On a spraying drone's landing gear, crossbars meet sloping legs, and a two-piece clamp joins the tubes at each crossing. Design one of the two pieces; 1,600 a year.

Datum: the origin is where the tube axes cross, x runs along the crossbar, and the clamp parts on z = 0. This piece lies on the +z side.

- Leg: 12 mm tube passing right through, its axis turned 68.6° from +x toward -y. It has no hole here.
- Crossbar: 12 mm tube that ends at x = 16, with a 3.4 mm hole along z at x = 24.
- The opposite piece is the mirror image about z = 0.
- The crossbar end brings up to 60 N, of which 38 N acts along the leg.
- Outdoors, wet with farm chemicals.

Friction alone holds the leg, so the clamp must really squeeze. I stop each piece 0.15 mm short of the parting plane; the 0.3 mm gap between the two lets the screws close on the tubes.

Two M3 screws do it. One at x = 24 also passes through the crossbar and pins it. The other, at x = 11.5, crosses the hollow between the leg and the bar's end, close to the leg it has to grip and about 3 mm clear of both tubes.

The sleeve is 38 mm long on the leg, with a 2.5 mm wall, and reaches 31 mm along the bar. The bar's bore narrows just before x = 16, which gives the tube a stop. Recesses 7.9 mm above the parting seat the screw head or its nut.

Glass-filled nylon, injection-moulded, suits 1,600 small skewed pieces a year, and both half bores open toward the parting.

CAD program (build123d, mm):

```python
"""Tee right."""

import math
from build123d import *

ARM_Z = 223
M3_CLEAR = 3.4
SADDLE_HIGH = 17.5
LOWER_T = 3
FLOOR_Z = ARM_Z - SADDLE_HIGH
LOWER_Z = FLOOR_Z - LOWER_T
SKID_D = 12
SKID_X = 183
SKID_HALF = 187
SKID_R = 40
SKID_LEAN = 30
LEG_SLOPE = 47
LEG_PLATE_T = 5
LEG_PLATE_Z = LOWER_Z - LEG_PLATE_T
TEE_D, TEE_LONG, TEE_BRANCH, TEE_SCREWS, TEE_BAR_END, TEE_GAP, TEE_SEAT = 17, 38, 31, (11.5, 24), 16, 0.3, 7.9
UP = (Align.CENTER, Align.CENTER, Align.MIN)
CUT = Mode.SUBTRACT
sin = lambda degrees: math.sin(math.radians(degrees))
cos = lambda degrees: math.cos(math.radians(degrees))
tan = lambda degrees: math.tan(math.radians(degrees))


def revolved(points):
    """A turned solid from its half section, as radius and height."""
    with BuildPart() as solid:
        with BuildSketch(Plane.XZ):
            Polygon(*points, align=None)
        revolve(axis=Axis.Z)
    return solid.part


def leg_point(z):
    """The middle of the front right leg at height z."""
    rise = (z - SKID_D / 2) / cos(SKID_LEAN)
    return Vector(SKID_X - rise * sin(SKID_LEAN), SKID_HALF + SKID_R * sin(LEG_SLOPE) - (rise - SKID_R * (1 + cos(LEG_SLOPE))) / tan(LEG_SLOPE), z)


LEG_TOP = leg_point(LEG_PLATE_Z)
LEG_WAY = (leg_point(0) - LEG_TOP).normalized()
TEE_ANGLE = math.degrees(math.acos(LEG_WAY.X))


def tee_axes(angle):
    return [Plane((0, 0, 0), x_dir=(0, 0, -1), z_dir=way) for way in ((cos(angle), sin(angle), 0), (1, 0, 0))]


def tee_bores(angle):
    leg, branch = tee_axes(angle)
    with BuildPart() as bores:
        with Locations(leg):
            Cylinder(SKID_D / 2, 4 * TEE_LONG)
        with Locations(branch):
            add(revolved([(0, 0), (SKID_D / 2 - 1, 0), (SKID_D / 2 - 0.7, TEE_BAR_END - 0.6), (SKID_D / 2, TEE_BAR_END - 0.2), (SKID_D / 2, 3 * TEE_BRANCH), (0, 3 * TEE_BRANCH)]))
    return bores.part


angle = -TEE_ANGLE

(leg, branch), r, end = tee_axes(angle), TEE_D / 2, TEE_LONG / 2
with BuildPart() as half:
    with Locations(leg):
        add(revolved([(0, -end), (SKID_D / 2 - 1, -end), (r, 0.8 - end), (r, end - 0.8), (SKID_D / 2 - 1, end), (0, end)]))
    with Locations(branch):
        add(revolved([(0, 0), (r - 0.2, 0), (r - 0.2, TEE_BRANCH - 0.3), (SKID_D / 2 - 1, TEE_BRANCH), (0, TEE_BRANCH)]))
    with Locations(*[(x, 0) for x in TEE_SCREWS]):
        Cone(4.7, 4.3, r, align=UP)
        add(revolved([(0, 0), (M3_CLEAR / 2, 0), (M3_CLEAR / 2 + 0.1, TEE_SEAT), (3.4, TEE_SEAT), (3.5, r + 1), (0, r + 1)]), mode=CUT)  # seat for the screw or its nut
    add(tee_bores(angle), mode=CUT)
    split(bisect_by=Plane.XY.offset(TEE_GAP / 2))

result = half.part
```
